- Carries an emergency stop station at the end of a robot's crown, and keeps a lead screw from moving endways.
- Datum: the end plate's outer face, at the beam's underside, on the centre line.
- The plate's lower edge is 52 mm down on the centre line. Below it the space behind is free.
- M8 threads in the beam's end, behind the plate: 14, 38 and 62 mm up.
- Lead screw axis: 10.5 mm down. Its collar, 22 mm in diameter, and two thrust rings stand 10 mm proud of the plate. A 6 mm hexagon bit must reach it from outside.
- Stop station: 80 x 145 mm box, centred 92 mm down, with M5 threads 75 and 115 mm down.
- Its cable needs an M16 gland, at least 145 mm down.
- Lifting eyes leave 50 mm free on each side.
- Screw thrust: 1.5 kN either way. People strike the button.
- Outdoors; four a year.

Everything sits on one vertical line, so a straight flat bar does both jobs. It is sawn from 19.05 x 38.1 mm 6061-T6, 255 mm long, then drilled, tapped and powder coated.

The collar sets the thickness. A 23 mm pocket, 10.2 mm deep, gives the collar and rings 0.2 mm of end play and leaves an 8.9 mm floor to take the thrust. A 12 mm hole through that floor admits the hexagon bit.

Three M8 screws hold the bar. The thrust acts 24.6 mm below the lowest, a moment of 37 N m. Across the bar at that screw hole the stress is about 21 MPa.

The bar runs down to 170 mm, so it backs the station's full height when someone hits the button. Two M5 screws pass from behind into the box. The M16 thread for the gland is cut straight through the bar, 152 mm down. The gland seals the cable to the bar, but not the bar to the box, and rain that runs down between them would reach the contacts through that hole. So the box is bedded on an unbroken bead of neutral silicone round the hole, below which it has 4.5 mm of face for it. The silicone is an alkoxy grade, as some others can crack a polycarbonate box. A box that is replaced has to be cut free, and the new one needs a fresh bead.

CAD program (FreeCAD, mm):

```python
"""Stop bar. x runs outward from the crown's middle, so the end plate's outer face is at END_FACE; z = 0 is the beam's underside."""

import FreeCAD as App
import Part
from FreeCAD import Vector

X = Vector(1, 0, 0)
CLEARANCE = {3: 3.4, 4: 4.5, 5: 5.5, 6: 6.6, 8: 9, 10: 11}


def clear(m, points, along, depth):
    """Clearance holes, from the side of the screw's head."""
    return plain(CLEARANCE[m], points, along, depth)


def tapped(m, points, along, depth):
    """Threads stand at their major diameter."""
    return plain(m, points, along, depth)


def plain(d, points, along, depth):
    return [Part.makeCylinder(d / 2, depth, p, along) for p in points]


BEAM = 76.2
BEAM_END = 1123
TRACK_SCREW_Z = -10.5
TRACK_COLLAR = (22, 8)
TRACK_BUSH = (16, 8, 1)
END_T = 9.53
END_FACE = BEAM_END + END_T
STOP_BAR, STOP_BAR_Z = (19.05, 38.1), (-170, 85)
STOP_BAR_HOLES = clear(8, [Vector(END_FACE + STOP_BAR[0], 0, BEAM / 2 + j * 24) for j in (1, 0, -1)], -X, STOP_BAR[0])
STOP_BOX_HOLES = clear(5, [Vector(END_FACE, 0, z) for z in (-115, -75)], X, STOP_BAR[0])
STOP_CABLE = tapped(16, [Vector(END_FACE, 0, -152)], X, STOP_BAR[0])  # the box is bedded on a closed bead of silicone round it
TRACK_SCREW_AT = Vector(END_FACE, 0, TRACK_SCREW_Z)
COLLAR_ROOM = plain(TRACK_COLLAR[0] + 1, [TRACK_SCREW_AT], X, TRACK_COLLAR[1] + 2 * TRACK_BUSH[2] + 0.2)
BIT_HOLE = plain(12, [TRACK_SCREW_AT], X, STOP_BAR[0])

bar = Part.makeBox(*STOP_BAR, STOP_BAR_Z[1] - STOP_BAR_Z[0], Vector(END_FACE, -STOP_BAR[1] / 2, STOP_BAR_Z[0]))
for hole in STOP_BAR_HOLES + STOP_BOX_HOLES + STOP_CABLE + BIT_HOLE + COLLAR_ROOM:
    bar = bar.cut(hole)

result = bar
Part.show(result)
```
